A cook sets the browning of a waffle maker by turning a thermostat spindle. This part is what the fingers hold.

- The spindle is 6 mm across with a flat that leaves 4.5 mm. It ends 17.5 mm above the floor of a round well.
- A bought spring clip, 0.3 mm thick and 7 mm long, wraps the spindle and grips the part by barbs.
- The well is 47.5 mm across at its floor and 6.5 mm deep.
- A fixed collar round the spindle, 13.5 mm across at its foot, rises 7 mm from the floor. It must not be touched.
- Two screw heads, 8 mm across, sit 14 mm to either side of the spindle's axis and stand 1.6 mm above the floor. They must not be touched either.
- The spindle turns 257.5° between stops. A scale of dots lies round the well at 28.5 mm radius, so the setting must be readable.
- Fingers may be wet or greasy, and the surface below is hot.

100,000 a year.

Bare fingers over a hot lid ask for a material that conducts poorly and does not soften, so the dial is pressed in phenolic. It is hollow, which leaves room for the collar and for the screw heads, which the rim clears by 1 mm.

The wall is 2.4 to 4 mm thick, but behind the scallops it thins to 2.1 mm. The hollow's upper corner has a radius of 9 mm for their sake: 7 mm would leave 1.3 mm there, about the least that phenolic is pressed at and too little for a brittle grip.

At 43 mm across it clears the well's wall by 2.25 mm, and its lower edge runs 1 mm above the floor. The hub hangs 8 mm from the ceiling, long enough for the 7 mm clip, and ends 2.5 mm above the collar. Its bore follows the spindle's D-shape with the clip's thickness added, so the flat carries the turning force and the barbs only stop the dial from lifting off.

It stands 19.5 mm high, most of it above the well. Six scallops give wet fingers a hold. They open upward, so the mould pulls straight. A small hollow near the top edge marks the setting against the dots. The parting line runs round the bottom edge, hidden in the well.

CAD program (CadQuery, mm):

```python
"""Dial. z = 0 is its lower edge, 1 mm above the well's floor.

DIAL_Z and SHAFT_TOP are heights in the whole waffle maker, where the well's floor lies at 98.
"""

from math import cos, hypot, radians, sin, sqrt, tan
import cadquery as cq

DIAL_R = 21.5
DIAL_Z = 99
DIAL_H = 19.5
DISH_R = 12
SCALLOPS = 6
SHAFT_D, SHAFT_FLAT, SHAFT_TOP, HUB_L, SLEEVE_T = 6, 4.5, 115.5, 8, 0.3  # 6 mm D-shaft of the thermostat and its knob clip


def slope(angle):
    return tan(radians(angle))


def shaft_plan(z, grow=0.0):
    r = SHAFT_D / 2 + grow
    flat = SHAFT_D / 2 - SHAFT_FLAT - grow
    x = sqrt(r**2 - flat**2)
    return (
        cq.Workplane("XY", origin=(0, 0, z))
        .moveTo(x, flat)
        .threePointArc((0, r), (-x, flat))
        .close()
        .val()
    )


def circles(radius):
    return lambda e: e.geomType() == "CIRCLE" and abs(e.radius() - radius) < 0.01


inside = SHAFT_TOP - DIAL_Z
hub_r = SHAFT_D + HUB_L * slope(1)  # at the root of the hub

# shoulder arc: leaves the rim along (-0.03, 1) and ends at the dish
rim_x, rim_z = DIAL_R - 0.3, 11
dx, dz = DISH_R - rim_x, DIAL_H - rim_z
k = (dx**2 + dz**2) / (2 * (-dx - 0.03 * dz))
shoulder_r = k * hypot(1, 0.03)
shoulder_mid = (
    rim_x - k + shoulder_r * cos(radians(45)),
    rim_z - 0.03 * k + shoulder_r * sin(radians(45)),
)

# dish arc: level at the axis, 0.6 deep
dish_arc_r = (DISH_R**2 + 0.6**2) / (2 * 0.6)
dish_mid = (
    DISH_R / 2,
    DIAL_H - 0.6 + dish_arc_r - sqrt(dish_arc_r**2 - (DISH_R / 2) ** 2),
)

dial = (
    cq.Workplane("XZ")
    .moveTo(0, inside - HUB_L)
    .lineTo(SHAFT_D, inside - HUB_L)
    .lineTo(hub_r, inside)
    .lineTo(DIAL_R - 3, inside)
    .lineTo(DIAL_R - 2.5, 0)
    .lineTo(DIAL_R, 0)
    .lineTo(rim_x, rim_z)
    .threePointArc(shoulder_mid, (DISH_R, DIAL_H))
    .threePointArc(dish_mid, (0, DIAL_H - 0.6))
    .close()
    .revolve(360, (0, 0, 0), (0, 1, 0))
)
# the hollow's upper corner, wide enough to leave 2.1 mm of wall behind the scallops
dial = dial.edges().filter(circles(DIAL_R - 3)).fillet(9)
dial = dial.edges().filter(circles(hub_r)).fillet(0.8)

# finger scallops
scallops = (
    cq.Workplane("XY", origin=(0, 0, 30.5))
    .polarArray(30.7, 0, 360, SCALLOPS)
    .sphere(20, combine=False)
)
dial = dial.cut(scallops)

# the knob clip slips into this bore and holds by its barbs
bore = cq.Solid.makeLoft(
    [
        shaft_plan(inside, SLEEVE_T + 0.03),
        shaft_plan(inside - HUB_L, SLEEVE_T + 0.03 + HUB_L * slope(0.5)),
    ]
)
dial = dial.cut(cq.Workplane(obj=bore))

# index mark
dial = dial.cut(cq.Workplane("XY", origin=(0, DIAL_R - 3, DIAL_H - 1.4)).sphere(1.5))

result = dial
```
